The shoulder of a robot arm turns as two pinions, one at each end of a gearbox's output shaft, climb round two fixed gears. Design the pinion; 20 a year are needed.

- Fixed gear: 40 teeth, module 1.5, 20 degree pressure angle, 10 mm wide. Centre distance 48 mm.
- Shaft: 15 mm, with two opposite keys 5 mm wide and 12 mm long.
- Along the shaft, from the gearbox's middle: a spacer ends at 21 mm, and an end screw's washer clamps at 34 mm. The fixed gear lies from 24 to 34 mm.
- The shaft gives 46 N m at its peak, shared by the two pinions.
- It runs both ways, slowly, under a guard that keeps out most of the grit.

Centre distance and module fix the tooth count: 2 x 48 / 1.5 - 40 = 24 teeth, 39 mm over the tips. Each tooth is 0.12 mm thinner than nominal, which gives the mesh its backlash.

The end screw clamps through the pinion, so it fills the whole 13 mm between spacer and washer. The teeth run over the full width, and a plain cylinder is the simplest blank to hob. They cover the fixed gear's 10 mm with 3 mm to spare on the inner side.

With 23 N m on an 18 mm pitch radius the teeth carry 1.28 kN. By the Lewis formula that is about 250 MPa at the root over 10 mm, so C45 is hobbed and then hardened. Two keyways, 2.3 mm deep, share the torque and still leave 6 mm of steel under the tooth roots. The bore is ground last, because hardening moves it.

The model, in CadQuery:

```python
"""Shoulder pinion. z = 0 is its inner face, 21 mm from the gearbox's middle."""

import math
import cadquery as cq

LEAD_IN = 0.5
SHAFT = 15
KEY = (5, 3, 2.3)  # DIN 6885: width, depth in the shaft, depth in the hub
MODULE = 1.5
BACKLASH = 0.12
GEAR_W = 13
SHOULDER_PINION_TEETH = 24


def polar(r, degrees):
    return r * math.cos(math.radians(degrees)), r * math.sin(math.radians(degrees))


def half_tooth(r, teeth, backlash):
    """Half the angle, in degrees, of a 20 degree involute tooth at radius r."""
    angle, pitch_r = math.radians(20), teeth * MODULE / 2
    at_r = math.acos(min(pitch_r * math.cos(angle) / r, 1))
    thick = MODULE * math.pi / 2 - backlash
    return math.degrees(thick / (2 * pitch_r) + math.tan(angle) - angle - math.tan(at_r) + at_r)


def toothed(teeth, backlash=BACKLASH):
    """Involute teeth, one of them on +x."""
    root, tip = MODULE * (teeth / 2 - 1.25), MODULE * (teeth / 2 + 1)
    flank = [(r, half_tooth(r, teeth, backlash)) for r in (root, (root + tip) / 2, tip)]
    outline = cq.Workplane("XY").moveTo(*polar(root, -flank[0][1]))
    for k in range(teeth):
        mid = 360 * k / teeth
        rise, fall = [polar(r, mid - a) for r, a in flank], [polar(r, mid + a) for r, a in flank[::-1]]
        outline = (
            outline.threePointArc(rise[1], rise[2])
            .threePointArc(polar(tip, mid), fall[0])
            .threePointArc(fall[1], fall[2])
            .lineTo(*polar(root, mid + 360 / teeth - flank[0][1]))
        )
    return outline.close()


teeth = SHOULDER_PINION_TEETH
bore = SHAFT

gear = toothed(teeth).extrude(GEAR_W).faces(">Z").workplane(origin=(0, 0, 0)).hole(bore)

# Only the rims of the bore are this long
gear = gear.edges("%CIRCLE").filter(lambda e: e.Length() > bore).chamfer(LEAD_IN)

# Keyways on +x and opposite
width, _, depth = KEY
keyways = cq.Workplane("XY").box(bore + 2 * depth, width, GEAR_W, centered=(True, True, False))

result = gear.cut(keyways)
```
